The riser frame of a robot track is levelled and anchored to a concrete floor through feet along both sides.

- The frame's bottom member, 100 mm wide, sits on the foot and is joined to it for good. The foot must not show inside the frame.
- The site brings two M20 floor anchors and one M24 levelling screw for each foot. All three are worked from above, beside the member, with a hammer drill and spanners.
- The foot may reach 150 mm beyond the member's outer face.
- A hard stop of the robot can lift one foot with 40 kN.
- The floor is uneven, and the foot is painted.
- Yearly need: 1,440.

Everything is worked from above, so the foot is a flat plate that reaches out from under the member. It is 220 × 240 and laser-cut from 20 mm S235. The inner edge lies flush with the member, and 120 sticks out beyond it.

Two 22 mm holes for the anchors stand 120 apart, 68 from the member's face, which leaves room for drill and spanner. The M24 thread for the levelling screw lies midway between them and runs through the full 20 mm.

Lift sets the thickness. 40 kN at 68 mm bends the plate with 2.7 kN m at the member's face. There 240 × 20²/6 = 16,000 mm³ gives 170 MPa. A 15 mm plate would reach about 300, above the yield of S235. The corners are rounded to 20, since people walk past them.

The same hard stop presses the foot across the frame down by about as much, plus the weight that it carries. On the levelling screw alone, which also stands 68 from the member, the plate would yield at 53 kN (225 MPa for S235 of this thickness). So once the frame is level, the gap under the whole foot must be filled with non-shrink grout, which has to set before the anchors are tightened and the robot runs.

The part in CadQuery (millimetres):

```python
"""Foot. The origin is the middle of its underside; x points out of the frame, and the member's outer face stands at x = -10."""

import cadquery as cq

FOOT_W, FOOT_L, FOOT_T, FOOT_R = 220, 240, 20, 20
ANCHOR_D, ANCHOR_X, ANCHOR_PITCH = 22, 58, 120  # for M20 floor anchors, which the site supplies
TAP_D = 24  # for the levelling screw, plain at the major diameter

foot = (
    cq.Workplane("XY")
    .rect(FOOT_W, FOOT_L)
    .extrude(FOOT_T)
    .edges("|Z")
    .fillet(FOOT_R)
)
foot = foot.cut(
    cq.Workplane("XY")
    .pushPoints([(ANCHOR_X, -ANCHOR_PITCH / 2), (ANCHOR_X, ANCHOR_PITCH / 2)])
    .circle(ANCHOR_D / 2)
    .extrude(FOOT_T)
)
foot = foot.cut(cq.Workplane("XY").center(ANCHOR_X, 0).circle(TAP_D / 2).extrude(FOOT_T))

result = foot
```
